At a right-angle corner in a robot wrist, this gear takes the drive from a mitre gear and turns a strain wave generator. Stations are in mm from the point where the two axes cross.

- Mate: mitre gear, module 2, 24 teeth, ratio 1:1.
- Wave generator: 35 mm bore, from 48 to 62, with a 4 × 12 mm key centred at 55 and a 1.5 mm circlip in front.
- The gear runs on the joint's slowly turning 17 mm nose, on bearings of 26 × 5 at 40 to 45 and 30 × 7 at 66 to 73 (outside × width).
- An independent shaft passes through the middle. Its bearing, 24 outside, sits at 32 to 38, and a 25 mm gear hub turns behind it, down to 17.3, where teeth 32.3 mm across begin.
- 3,000 rpm, 2.3 N m peak.
- Little play; semi-fluid grease.
- 300 a year.

Gear and hollow shaft are one piece here. With a 25 mm hub turning inside, there is no room for a separate gear to be keyed on.

The tooth load is small: 2.3 N m at 21 mm mid-face radius is 110 N. But the teeth run at 6.6 m/s and must keep their play, so I use 16MnCr5. The blank is turned, and teeth and keyseat are milled. The teeth are then case hardened, the seats ground and the flanks lapped with the mate.

A 40 mm shoulder at 48 locates the wave generator, and a circlip groove at 62 holds it. The bore steps through 27, 24, 21, 26, 27 and 30 mm, so the inner shaft's bearing enters from the gear's end and the other two from the far end.

The thinnest place is under the keyseat: 17.5 − 2.5 − 13.5 = 1.5 mm. The key's force there is only 2.3/0.0175 = 131 N, so I accept it.

The model, in CadQuery:

```python
"""B input gear."""

import math
import cadquery as cq

KEY_DEPTH = 2.5  # DIN 6885: depth in shaft
EDGE = 0.5
GRIP = 0.015
SLIDE = 0.01  # each small bearing is tight on one ring and has this play on the other
B_WAVE_WIDTH = 37
B_WAVE_BORE = 35
WAVE_HUB = 14
WAVE_KEY = (4, 12)
MITRE_MODULE = 2
B_MITRE_TEETH = 24
MITRE_TOE = 0.75
BACKLASH = 0.08  # a gear; for the pair that is 0.5 minutes of arc at the joint, after the strain wave set's 50:1
T_MITRE_BACK = 32
SHAFT_BEARING = (12, 24, 6)
WAVE_CLIP = (33, 1.5)
B_BEARING_Y = 85
B_WAVE_Y = B_BEARING_Y - B_WAVE_WIDTH
TIP_BEARING = (17, 26, 5)
HEEL_BEARING = (17, 30, 7)
B_NOSE = (40, 73)


def contour(start, steps, side):
    """Points (radius, z) along turned steps, with the proud edges broken; side is 1 outside and -1 in a bore."""
    points, z = [], start
    for k, (d, end) in enumerate(steps):
        r = d / 2
        before = side * (d - steps[k - 1][0]) if k else 9
        after = side * (d - steps[k + 1][0]) if k + 1 < len(steps) else 9
        points += [(r - side * EDGE, z), (r, z + EDGE)] if before > 3 * EDGE else [(r, z)]
        points += [(r, end - EDGE), (r - side * EDGE, end)] if after > 3 * EDGE else [(r, end)]
        z = end
    return points


def flank(module, pitch_radius, radius):
    """Half the width of an involute tooth gap at a radius, and how far out that point lies."""
    pressure = math.radians(20)
    roll = math.acos(min(1, pitch_radius * math.cos(pressure) / radius))
    angle = (math.pi * module / 2 + BACKLASH) / (2 * pitch_radius) - math.tan(pressure) + pressure + math.tan(roll) - roll
    return radius * math.sin(angle), radius * math.cos(angle)


def mitre_blank(teeth, hub, bore, dish):
    """A stub-tooth mitre gear, still without teeth, whose cone has its apex at the origin."""
    r, tip, heel = MITRE_MODULE * teeth / 2, 0.8 * MITRE_MODULE * math.sqrt(0.5), 1.6 * MITRE_MODULE * math.sqrt(0.5)
    toe = MITRE_TOE * (r - tip)
    outside = [(MITRE_TOE * (r + tip), toe), (r + tip, r - tip), (r + tip, r + heel), (hub[0][0] / 2, r + heel), *contour(r + heel, hub, 1)[2:]]
    rim = outside[0][0] - 0.3
    inside = [(rim, toe), (rim - dish, toe + dish), *contour(toe + dish, bore, -1)]
    return cq.Workplane("XZ").polyline(outside + inside[::-1]).close().revolve(360, (0, 0, 0), (0, 1, 0))


def mitre_gap(teeth):
    """A tooth gap on the +x side: flanks and a round root on the back cone, tapering to the apex."""
    cone = MITRE_MODULE * teeth / 2 * math.sqrt(2)
    a, b, c = (flank(MITRE_MODULE, cone, cone + h) for h in (-1.3, 0, 1.9))
    heel = (
        cq.Workplane(cq.Plane(origin=(0, 0, cone * math.sqrt(2)), xDir=(0, -1, 0), normal=(1, 0, 1)))
        .moveTo(*a)
        .threePointArc(b, c)
        .lineTo(-c[0], c[1])
        .threePointArc((-b[0], b[1]), (-a[0], a[1]))
        .threePointArc((0, cone - 2.25), a)
        .close()
        .val()
    )
    sections = [heel.transformGeometry(cq.Matrix([[k, 0, 0, 0], [0, k, 0, 0], [0, 0, k, 0]])) for k in (0.5, 1.3)]
    return cq.Solid.makeLoft(sections, True)


B_INPUT_HUB = [(40, B_WAVE_Y), (B_WAVE_BORE - SLIDE, B_NOSE[1])]
B_INPUT_BORE = [(27, T_MITRE_BACK), (SHAFT_BEARING[1] + SLIDE, T_MITRE_BACK + SHAFT_BEARING[2]), (21, B_NOSE[0]),
                (TIP_BEARING[1] - GRIP, B_NOSE[0] + TIP_BEARING[2]), (27, B_NOSE[1] - HEEL_BEARING[2]), (HEEL_BEARING[1] - GRIP, B_NOSE[1])]

piece = mitre_blank(B_MITRE_TEETH, B_INPUT_HUB, B_INPUT_BORE, 2.4)

gap = mitre_gap(B_MITRE_TEETH)
gaps = [gap.rotate(cq.Vector(0, 0, 0), cq.Vector(0, 0, 1), 360 * (k + 0.5) / B_MITRE_TEETH) for k in range(B_MITRE_TEETH)]
piece = piece.cut(cq.Compound.makeCompound(gaps))

# The groove of the circlip that bears on the wave hub
clip_groove = (
    cq.Workplane("XY", origin=(0, 0, B_WAVE_Y + WAVE_HUB))
    .circle(WAVE_CLIP[0] / 2 + 4)
    .circle(WAVE_CLIP[0] / 2)
    .extrude(WAVE_CLIP[1] + 0.1)
)
piece = piece.cut(clip_groove)

keyseat = (
    cq.Workplane("YZ", origin=(B_WAVE_BORE / 2 - KEY_DEPTH, 0, B_WAVE_Y + WAVE_HUB / 2))
    .slot2D(WAVE_KEY[1] - GRIP, WAVE_KEY[0] - GRIP, 90)
    .extrude(KEY_DEPTH + 0.5)
)
piece = piece.cut(keyseat)

result = piece
```
